Outer half of a split rim for a rover's foam-filled tyre. The filling keeps the beads from being levered over a flange, so the halves close on the tyre from both sides.

- Datum: the hub's mounting face, outward positive.
- The inner half's disc fills 0 to 4 mm.
- Hub: 27.94 mm spigot up to 12 mm; four M6 threads on a 48 mm circle.
- Tyre: bead bore 94.2 mm; the bead's flat outer side is at 18 mm and reaches out to 114 mm diameter. The bead will be bonded.
- Loads: 20 N m of torque, 490 N in a bump, 123 N sideways at the ground.
- Yearly need: six.

Everything here is round about the axle, so the part is turned from 6061 bar and then drilled in a jig.

A 4 mm disc lies on the inner half's disc; its 28 mm bore centres on the hub's spigot. Four 6.6 mm holes let the hub's M6 screws clamp both halves at once.

The bead sits on a 94 mm seat from 4 to 18 mm, where a flange 110 mm across and 4 mm thick stops it. The flange covers 8 mm of the bead's side, which gives the bond a second face and holds the tyre against side load.

Inside, the barrel tapers from about 5 mm of wall at the disc to 2.5 mm where the flange begins. That leaves metal at the root, where the flange's load bends it, and saves mass further out. A rounded inner corner leaves less for sand to pack into.

CAD program (CadQuery, mm):

```python
"""Outer rim."""

import cadquery as cq

CLEARANCE = {2: 2.4, 2.5: 2.9, 3: 3.4, 4: 4.5, 5: 5.5, 6: 6.6, 8: 9.0}
EDGE = 0.5  # the lead-in chamfer
tyre_y = 330
rim_r = 55
bead_r = 47
rim_half = 68
rim_flange_t = 4
rim_disc_t = 4
rim_circle, hub_spigot_d, hub_face_y = 48, 28, 376

rim_out = tyre_y + rim_half - hub_face_y
outer_rim_profile = [(hub_spigot_d / 2, rim_disc_t), (bead_r, rim_disc_t), (bead_r, rim_out - rim_flange_t), (rim_r, rim_out - rim_flange_t), (rim_r, rim_out),
                     (bead_r - 1.5, rim_out), (bead_r - 5, 2 * rim_disc_t), (hub_spigot_d / 2, 2 * rim_disc_t)]

inner = cq.selectors.RadiusNthSelector(0)
outer = cq.selectors.RadiusNthSelector(-1)

rim = cq.Workplane("XZ").polyline(outer_rim_profile).close().revolve(360, (0, 0), (0, 1))

# the foot of the sloping wall, then the rounded lip
rim = rim.edges(cq.selectors.RadiusNthSelector(1)).fillet(7)
rim = rim.faces(">Z").edges(outer).fillet(2.5)
rim = rim.faces(">Z").edges(inner).fillet(3)

# the hub bore and the bead seat
rim = rim.faces("<Z").edges(inner).chamfer(EDGE)
rim = rim.faces("<Z").edges(outer).chamfer(1)

# hub screws
rim = (
    rim.copyWorkplane(cq.Workplane("XY", origin=(0, 0, 2 * rim_disc_t)))
    .polarArray(rim_circle / 2, 45, 360, 4)
    .hole(CLEARANCE[6], rim_disc_t)
)

result = rim
```
